- Holds the pivot pin of a side-brush arm below the frame of a driverless sweeper.
- Frame rail: a 40 mm square tube with a flat outer face. Its underside is the datum for heights.
- Pivot: a horizontal pin across the machine, 166 mm below the datum. Its end is a spigot of 16 mm diameter, 6 mm long, behind a 32 mm shoulder that seats on the hanger's outer face.
- The brush's disc lies 190 mm ahead of the pin and about 105 mm below it.
- Worst load: 870 N sideways at the disc, when the drive wheel is turned 60° and pushes the brush against a wall with its peak of 1,000 N.
- Spray, grit and kerb knocks.
- 600 a year, for both sides of the machine.

The sideways push bends the hanger across its thickness, so the thickness is what matters. At the rail's underside the moment is 870 N × 0.27 m = 235 N m. The plate is 80 mm wide there. At 12 mm thick that gives 122 MPa; at 8 mm it would be 275 MPa, beyond S235's yield of 235.

The brush also twists the plate with 870 N × 0.19 m = 165 N m. Just above the pin, where the plate is about 55 mm wide, bending and twist together come to some 150 MPa.

The outline is laser-cut. It tapers from the rail to a rounded end about the pin, and it laps the rail's face by 30 mm for welding. The 16.4 mm hole takes the spigot with 0.4 mm of play, and the pin is welded in. The plate is flat, so one piece serves both sides.

CAD program (FreeCAD, mm):

```python
"""Hanger. Drawn from the side: x runs to the machine's rear from its rear axle, y is the height above the road.
The rail's underside, from which the brief measures, lies at y = FRAME_Z."""

import FreeCAD as App
import Part
from FreeCAD import Vector

TUBE = 40
FRAME_Z = 380
FRAME_TOP = FRAME_Z + TUBE
BRUSH_PIVOT = (-700, 214)
HEAD_T = 6
HANGER_T = 12
BRUSH_PIN = [(16, HEAD_T), (32, 4), (19.95, 39)]


def make_hanger():
    x, z = BRUSH_PIVOT
    corners = [
        Vector(x - 55, FRAME_TOP - 10, 0),
        Vector(x - 23, z - 26, 0),
        Vector(x + 26, z - 26, 0),
        Vector(x + 30, FRAME_TOP - 10, 0),
    ]
    face = Part.Face(Part.makePolygon(corners + corners[:1]))
    hanger = face.extrude(Vector(0, 0, HANGER_T))

    # Round the two lower corners, through the thickness
    lower = [e for e in hanger.Edges
             if abs(e.CenterOfMass.z - HANGER_T / 2) < 1e-3 and e.CenterOfMass.y < z]
    hanger = hanger.makeFillet(22, lower)

    hole = Part.makeCylinder((BRUSH_PIN[0][0] + 0.4) / 2, HANGER_T + 2, Vector(x, z, -1))
    return hanger.cut(hole)


result = make_hanger()
Part.show(result)
```
